Design the replaceable clear floor of a resin tray, through which 385 nm light cures each layer; 300 machines a year need one each, plus spares. It is clamped flat between a tray and a ring of 270 x 198 mm, both with an opening of 240 x 148, by 14 M3 screws at (±30, ±92), (±90, ±92) and (±130, 0 and ±60), with four more M3 passing at (±130, ±35), all from the opening's centre; then its rim is drawn 2.5 mm down over a rounded lip just inside the opening. In resin of up to 60 °C it must let go of cured layers that pull with 300 N, and it is sucked flat on a window at 0.5 bar and lifted at 0.02 bar in every cycle.

Cured resin must not bond to this part, and 385 nm light must pass. FEP does both and withstands the resin. At 0.15 mm it is supple enough to bulge at 0.02 bar and to lie flat under vacuum.

It needs no forming. I cut a flat blank of 270 x 198 with 8 mm corners and 18 holes of 3.4, and the tray stretches it. Over the lip the film falls 2.5 mm in a run of 2.9, a slope 3.8 long, so each side takes up 0.9 mm. That is 1.2 to 1.3 per cent across the short way and just under 0.8 along the long one. Warming by 40 K gives back about 0.4 per cent, so it stays taut in both directions.

The clear holes let the screws pass without loading the film's edges; the clamp's friction holds it. How many cycles it lasts has to be tested.

The model, in build123d:

```python
"""Film. Stretched over the lip; the face that the resin wets is z = 0."""

from build123d import *

DOWN = (0, 0, -1)
SIDES = (-1, 1)


def pair(x, *rows):
    """Places at -x and +x in each row."""
    return [(s * x, v) for v in rows for s in SIDES]


def four(a, b, at=(0, 0)):
    """The corners of a rectangle a x b."""
    return [(at[0] + s * a / 2, at[1] + t * b / 2) for t in SIDES for s in SIDES]


CLEAR = {3: 3.4, 4: 4.5, 5: 5.5, 6: 6.6, 8: 9, 10: 11}
FILM_T = 0.15
LIP_H = 2.5
FILM_RUN = 2.9
CLAMP_D = 198
CLAMP_R = 8
TRAY_W = 270
APERTURE_W, APERTURE_D, APERTURE_R = 240, 148, 20
FILM_SCREWS = [*four(60, 184), *four(180, 184), *pair(130, -60, 0, 60)]
TENSION_SCREWS = [(0, -106), (0, 106), *four(176, 212), *pair(130, -35, 35)]


def facing(points, way):
    return Locations(*[Plane(p, z_dir=way) for p in points])


def rod(points, way, d, length, mode=Mode.ADD):
    with facing(points, way):
        Cylinder(d / 2, length, align=(Align.CENTER, Align.CENTER, Align.MIN), mode=mode)


def drill(points, way, d, depth):
    rod(points, way, d, depth, Mode.SUBTRACT)


def on_z(z, places):
    return [(x, y, z) for x, y in places]


def round_aperture(by, mode=Mode.ADD):
    """The tray's aperture, wider all round."""
    RectangleRounded(APERTURE_W + 2 * by, APERTURE_D + 2 * by, APERTURE_R + by, mode=mode)


def film_blank(z=0):
    """Flat, as it is cut and clamped."""
    with BuildPart() as film:
        with BuildSketch(Plane.XY.offset(z)):
            RectangleRounded(TRAY_W, CLAMP_D, CLAMP_R)
        extrude(amount=-FILM_T)
        drill(on_z(z, FILM_SCREWS + TENSION_SCREWS), DOWN, CLEAR[3], FILM_T)
    return film.part


with BuildPart() as film:
    add(film_blank(-LIP_H))
    for top, mode in ((0, Mode.ADD), (-FILM_T, Mode.SUBTRACT)):
        with BuildSketch(Plane.XY.offset(top - LIP_H)):
            round_aperture(0)
        with BuildSketch(Plane.XY.offset(top)):
            round_aperture(-FILM_RUN)
        loft(ruled=True, mode=mode)

result = film.part
```
